- A cross member between the two drive hangers of a tracked carrier. A second one, 110 mm behind it, shares its loads.
- Measured from the carrier's centreline, it rests on two bars 25.4 mm wide, centred at ±243 mm. The tracks begin at ±265 mm.
- Two inner bearing bars hang under it at ±70 mm. Motor plates, 6.35 mm thick, grip it at ±185 mm.
- A 3 mm tray lies on top, with a control box on it. The box has M6 threads in its underside at ±170 mm, and its screws must be reached from below.
- At peak each motor plate pulls it rearward with 885 N, and each inner bar with 348 N.
- One a year, used outdoors.

Fore-and-aft bending sets the section. Each half carries 885 N at 58 mm and 348 N at 173 mm from its support, together 112 N m. Square tube of 25.4 x 1.5 mm has 1,025 mm³, which gives 109 MPa. S235 yields at 235, so the light wall is enough while both ties share the pull.

It is sawn to 511.4 mm, so that it covers the full width of both bars and can be welded along their tops. Its ends stay 9 mm from the tracks.

The box's screws go up through the tie. At ±170 mm the top wall has a 6.6 mm hole for the M6 thread and the bottom wall a 12 mm hole that lets the 10 mm head through. The head then clamps only the top wall and the tray, so a short screw serves and the tube isn't crushed. Both holes lie in the middle of their walls, where this bending stresses them least.

CAD program (build123d, mm):

```python
"""Front tie."""

from build123d import *

TUBE, WALL, CORNER = 25.4, 1.5, 2.5                # 1 inch square tube
HANGER_Y = 243
FRONT_TIE_L = 2 * HANGER_Y + TUBE
TRAY_SCREW_HOLE, TRAY_HEAD_HOLE = 6.6, 12
BOX_FEET, LID_SCREWS, BOX_BOSSES = ([(a * x, b * y) for a in (-1, 1) for b in (-1, 1)] for x, y in ((55, 170), (70, 170), (62, 148)))
ON_FLOOR = (Align.CENTER, Align.CENTER, Align.MIN)
HANGING = (Align.CENTER, Align.CENTER, Align.MAX)


def box_tube(length, w=TUBE, h=TUBE, wall=WALL, corner=CORNER):
    """A length of hollow section, centred, along X."""
    with BuildPart() as tube:
        with BuildSketch(Plane.YZ):
            RectangleRounded(w, h, corner)
            RectangleRounded(w - 2 * wall, h - 2 * wall, corner - wall, mode=Mode.SUBTRACT)
        extrude(amount=length / 2, both=True)
    return tube.part


TIE_HOLES = [(y, TRAY_SCREW_HOLE, TRAY_HEAD_HOLE) for _, y in BOX_FEET[:2]]
length = FRONT_TIE_L
holes = TIE_HOLES
wall = WALL
corner = CORNER

with BuildPart() as tube:
    add(box_tube(length, wall=wall, corner=corner))
    for x, top, bottom in holes:
        for d, align in ((top, ON_FLOOR), (bottom, HANGING)):
            if d:
                with Locations((x, 0, 0)):
                    Cylinder(d / 2, TUBE, align=align, mode=Mode.SUBTRACT)

result = tube.part
```
